- Job: carry 250 A, and 12.5 kA for one second, through a cast-resin bushing at 24 kV.
- Heights run from the tank wall's outer face, positive inward. The resin covers the part from −88 to 118. The mould can take up to 1 mm more at the outer end.
- Outer end: a slotted, sprung Ø7.9 pin enters 32 mm along the axis and is later drawn off. The resin there is Ø31 outside and must be at least 8 mm thick.
- An earthed screen, bore 35.2, surrounds it from −36 to 16. Keep the field under 3 kV/mm.
- Inner end: a lug with a 10.5 hole, M10 nut at 10 Nm, 500 N sideways. Nothing beyond 145.
- Resin cures round it at 140 °C and must not get inside.
- 20,000 a year.

Fault heating and contact quality point to copper. I turn it from one hard-drawn Ø18 bar and silver the contacts.

The pin is sprung, so a plain bore does: Ø7.93, 35 mm deep, with a 60° lead-in. It is blind, and its mouth stands 0.8 mm outside the resin. Round it the rod is Ø14, leaving 105 mm² of wall at 2.4 A/mm² and 8.5 mm of resin at the cone's tip. The field inside the screen is 2.15 kV/mm.

Past the screen the rod ramps to Ø18, because the lug needs a seat: 140 mm² remain round its hole. The seat lies at 119, just clear of the resin. The M10 stud ends at 139. Its Ø8 thread relief sees about 100 MPa of tension at 10 Nm.

Three coves, 1 mm deep, hold the rod against pull, and a knurl, drawn plain, takes the torque. Apart from the knurl's, all buried corners are blended at 3 mm to keep the field even.

CAD program (build123d, mm):

```python
"""Conductor."""

from math import radians, tan
from build123d import *

FLANGE_T = 25
CLAMP_RISE = 5
EDGE_R, CORNER_R = 0.5, 1
CONE_L = 48
SHOULDER_H = 10
CROWN_Z = -FLANGE_T - CLAMP_RISE
FOOT_Z = CROWN_Z - SHOULDER_H
TIP_Z = FOOT_Z - CONE_L
TAPER_Z = 118
BAR_D, LUG_Z = 18, TAPER_Z + 1
NOSE_Z = TIP_Z - 0.8  # its rounded edge stands in a pocket of the mould, so the resin ends square on the rod
STUD_D = 10
STUD_L = 20
STUD_CHAMFER = 1
RELIEF_D, RELIEF_L = 8, 2
END_Z = LUG_Z + STUD_L
ROD_D, RAMP_Z, RAMP_L, BLEND_R = 14, 24, 6, 3  # slim through cone and screen
COVE_ZS, COVE_R, COVE_DEPTH = (95, 111), 4, 1  # lock it in the resin, a knurl between them
CONE_COVE_Z = -46  # locks it at the cone's end too, behind the socket
SOCKET_D, SOCKET_L = 7.93, 35  # interface A socket, a plain bore: the spring is the elbow's slotted 7.9 pin
PILOT_D, PILOT_L = 7.7, 37  # drilled ahead of the reamer
MOUTH_D, MOUTH_ANGLE = 9.5, 60  # the pin's lead-in
DRILL_POINT = 140


def lean(length, angle):
    """How far a face at that angle runs out over that length."""
    return length * tan(radians(angle))


def corners(sketch, *points):
    """The vertices of a sketch that lie at those points."""
    return [sketch.vertices().sort_by_distance(point)[0] for point in points]


def drill_tip(d):
    return lean(d / 2, 90 - DRILL_POINT / 2)


def conductor_outline(crest_d=STUD_D):
    """Half section of the conductor without its socket; ramp and coves are blended against discharge."""
    with BuildSketch() as half:
        Polygon(
            (0, NOSE_Z), nose := (ROD_D / 2, NOSE_Z), (ROD_D / 2, RAMP_Z), (BAR_D / 2, RAMP_Z + RAMP_L),
            lug_edge := (BAR_D / 2, LUG_Z), root := (RELIEF_D / 2, LUG_Z), run_out := (RELIEF_D / 2, LUG_Z + RELIEF_L),
            (crest_d / 2, LUG_Z + RELIEF_L + STUD_CHAMFER), (crest_d / 2, END_Z - STUD_CHAMFER),
            (STUD_D / 2 - STUD_CHAMFER, END_Z), (0, END_Z), align=None)
        with Locations((ROD_D / 2, CONE_COVE_Z), *[(BAR_D / 2, z) for z in COVE_ZS]), Locations((COVE_R - COVE_DEPTH, 0)):
            Circle(COVE_R, mode=Mode.SUBTRACT)
        fillet(half.vertices().filter_by_position(Axis.Y, TIP_Z, TAPER_Z), BLEND_R)
        fillet(corners(half, root, run_out), CORNER_R)
        fillet(corners(half, nose, lug_edge), EDGE_R)
    return half.sketch


def conductor_solid():
    with BuildPart() as rod:
        with BuildSketch(Plane.XZ):
            add(conductor_outline())
        revolve(axis=Axis.Z)
    return rod.part


mouth_l = lean((MOUTH_D - SOCKET_D) / 2, 90 - MOUTH_ANGLE / 2)
with BuildPart() as conductor:
    add(conductor_solid())
    with BuildSketch(Plane.XZ), Locations((0, NOSE_Z)):  # socket
        Polygon(
            (0, 0), (MOUTH_D / 2, 0), (SOCKET_D / 2, mouth_l), (SOCKET_D / 2, SOCKET_L), (PILOT_D / 2, SOCKET_L),
            (PILOT_D / 2, PILOT_L), (0, PILOT_L + drill_tip(PILOT_D)), align=None)
    revolve(axis=Axis.Z, mode=Mode.SUBTRACT)

result = conductor.part
```
